Put something between a strapped 230 g battery and the quadcopter roof it sits on, so the pack neither slides nor chafes.

The roof is flat sheet, 31.6 to 35.2 mm wide here. Lengthwise positions count from the frame's centre, forward positive. The battery covers roughly +12 to -67 mm. The roof has three openings there, each 13.6 mm wide with 1.5 mm corners: 8.6 to -4.8, -9.8 to -23.2, and -36.7 to -64 mm. Two button screw heads, 5.7 mm across and 1.65 mm high, stand at 14.7 mm either side of the middle, at -29.3 mm. They must not press into the pack and must stay reachable.

At 9 g the battery bears down with 20 N. Annual quantity is 300, and it should add next to no weight.

Foam grips the pack and weighs almost nothing. The pad is cut from 2.5 mm self-adhesive strip in one stroke of a steel-rule die, so outline and openings come out together.

Thickness follows from the screw heads: they are 1.65 mm high, so they lie 0.85 mm below the uncompressed surface. A notch from each side leaves them uncovered, with a 3.2 mm root radius round a head of 2.85 mm radius.

The pad measures 78.9 x 34 mm. Along most of its length it overhangs the roof slightly, which keeps the sheet's edge off the pack. Its three windows follow the roof's openings, so no adhesive lies bare across them. The rear corners are scalloped.

The model, in build123d:

```python
"""Battery pad."""

from build123d import *

MIDDLE_Y = -29.3
DECK_WINDOW_W, DECK_WINDOW_R = 13.6, 1.5
DECK_WINDOWS = [(8.6, -4.8), (-9.8, -23.2), (-36.7, -64)]  # from and to, in top plate and pad
PAD_T, PAD_W, PAD_FRONT, PAD_REAR, PAD_R = 2.5, 34, 11.7, -67.2, 1.5
PAD_NOTCH_W, PAD_NOTCH_DEPTH, PAD_NOTCH_R = 9, 10.4, 3.2  # lets the middle screws out; the depth is to where its flanks would meet
PAD_SCALLOP, PAD_SCALLOP_DEPTH, PAD_SCALLOP_R = 5.5, 4.7, 3.5  # rear corners
PAD_NICK, PAD_SMALL_R = (2.2, 2.6), 1


def left_too(corners):
    """A right half and its mirror image."""
    return corners + [(-x, y, r) for x, y, r in reversed(corners) if x]


def outline(corners):
    """A sketch through corners (x, y, radius)."""
    area = sum(a[0] * b[1] - b[0] * a[1] for a, b in zip(corners, corners[1:] + corners[:1]))
    with BuildSketch(mode=Mode.PRIVATE) as sketch:
        Polygon(*[(x, y) for x, y, _ in (corners if area > 0 else corners[::-1])], align=None)
        for x, y, r in corners:
            if r:
                fillet(sketch.vertices().sort_by_distance((x, y, 0))[0], r)
    return sketch.sketch


def deck_windows(spans):
    with BuildSketch(mode=Mode.PRIVATE) as sketch:
        for front, rear in spans:
            with Locations((0, (front + rear) / 2)):
                RectangleRounded(DECK_WINDOW_W, front - rear, DECK_WINDOW_R)
    return sketch.sketch


x = PAD_W / 2
notch = [(x, MIDDLE_Y + PAD_NOTCH_W / 2, PAD_SMALL_R), (x - PAD_NOTCH_DEPTH, MIDDLE_Y, PAD_NOTCH_R), (x, MIDDLE_Y - PAD_NOTCH_W / 2, PAD_SMALL_R)]
scallop = [(x, PAD_REAR + PAD_SCALLOP, PAD_SMALL_R), (x - PAD_SCALLOP_DEPTH, PAD_REAR + PAD_SCALLOP_DEPTH, PAD_SCALLOP_R), (x - PAD_SCALLOP, PAD_REAR, PAD_SMALL_R)]
half, (front, rear), (mouth, depth) = DECK_WINDOW_W / 2, DECK_WINDOWS[1], PAD_NICK
nick = [(0, mouth), (-depth, mouth - depth), (mouth - depth, -depth), (mouth, 0)]  # in the middle window's rear left corner
middle = [*[(x, y, DECK_WINDOW_R) for x, y in ((half, rear), (half, front), (-half, front))], *[(x - half, y + rear, PAD_SMALL_R) for x, y in nick]]
with BuildPart() as pad:
    with BuildSketch():
        add(outline(left_too([(x, PAD_FRONT, PAD_R), *notch, *scallop])))
        add(deck_windows(DECK_WINDOWS[::2]), mode=Mode.SUBTRACT)
        add(outline(middle), mode=Mode.SUBTRACT)
    extrude(amount=PAD_T)

result = pad.part
```
